First gear on the motor of a small toy drive. Distances are from the motor's front face, along its shaft.
- Shaft: 1.5 mm across, 5 mm long, with a straight knurl raised about 0.025 mm.
- Motor: up to 18,000 rpm, 0.0026 N m at stall, both directions.
- It drives an acetal gear of 28 teeth: module 0.5, 20° pressure angle, profile shift −0.45, lying from 2.5 to 4.0 mm. The axes are 9.25 mm apart, and the reduction is 28:9.
- The case ends at 2.1 mm, and another gear sweeps across from 4.5 mm.
- The mesh must tolerate about 0.1 mm of bearing play.
- It must stay on the shaft without a separate fastener.
- Two per toy, so 40,000 a year. Quiet running matters.

The reduction fixes nine teeth, few enough to be undercut if cut plainly. A profile shift of +0.45 thickens the roots and matches the wheel's −0.45, so the centre distance stays at 9.25 mm.

The load is small: 0.0026 N m at a pitch radius of 2.25 mm is 1.2 N. Polyamide carries that easily, runs quietly and is a different plastic from the acetal wheel. The piece is injection moulded, with all its teeth in one cavity half.

It is 1.8 mm long, a little more than the wheel's 1.5 mm, and fits between the case and the next gear. The tips reach a radius of 2.92 mm, long enough to stay in mesh when the bearings' play is taken up.

The bore is 1.46 mm, a press fit on the 1.5 mm knurled shaft, with about 1 mm of plastic under the tooth roots. A countersink at one end starts the shaft.

The part in CadQuery (millimetres):

```python
"""Pinion. Its countersunk end, toward the motor, lies on z = 0, which is 2.3 mm from the motor's front face."""

import math
import cadquery as cq

PRESS = 0.04
MODULE, SHIFT, BACKLASH = 0.5, 0.45, 0.1
Z_PINION = 9
PINION_TIP_R, LONGER = 2.92, 0.08  # long teeth stay in mesh when the load has taken up the bearings' play


def polar(length, angle):
    return length * math.cos(math.radians(angle)), length * math.sin(math.radians(angle))


MOTOR_SHAFT = 1.5
THRUST = 0.3
WHEEL_W = 1.5


def gear_outline(teeth):
    """Involute teeth, 20 degrees, the first on +x. Pinions are shifted outward."""
    pressure = math.radians(20)
    pitch = MODULE * teeth / 2
    base, root = pitch * math.cos(pressure), pitch + MODULE * (SHIFT - 1.25) - LONGER
    thick = MODULE * (math.pi / 2 + 2 * SHIFT * math.tan(pressure)) - BACKLASH / 2

    def half_angle(r):
        roll = math.acos(min(base / r, 1))
        return math.degrees(thick / 2 / pitch + math.tan(pressure) - pressure - math.tan(roll) + roll)

    radii = [base + (PINION_TIP_R - base) * t for t in (0, 0.45, 1)]
    step = 360 / teeth
    foot = half_angle(base) + step / 30
    outline = cq.Workplane("XY").moveTo(*polar(base, -half_angle(base)))
    for k in range(teeth):
        middle = 360 * k / teeth
        rising, falling = ([polar(r, middle + s * half_angle(r)) for r in radii] for s in (-1, 1))
        outline = (
            outline.threePointArc(rising[1], rising[2])
            .lineTo(*falling[2])
            .threePointArc(falling[1], falling[0])
            .lineTo(*polar(root, middle + foot))
            .lineTo(*polar(root, middle + step - foot))
            .lineTo(*polar(base, middle + step - half_angle(base)))
        )
    return outline.close()


result = (
    gear_outline(Z_PINION)
    .extrude(WHEEL_W + THRUST)
    .faces("<Z")
    .workplane(origin=(0, 0, 0))
    .cskHole(MOTOR_SHAFT - PRESS, MOTOR_SHAFT + 0.5, 90)
)
```
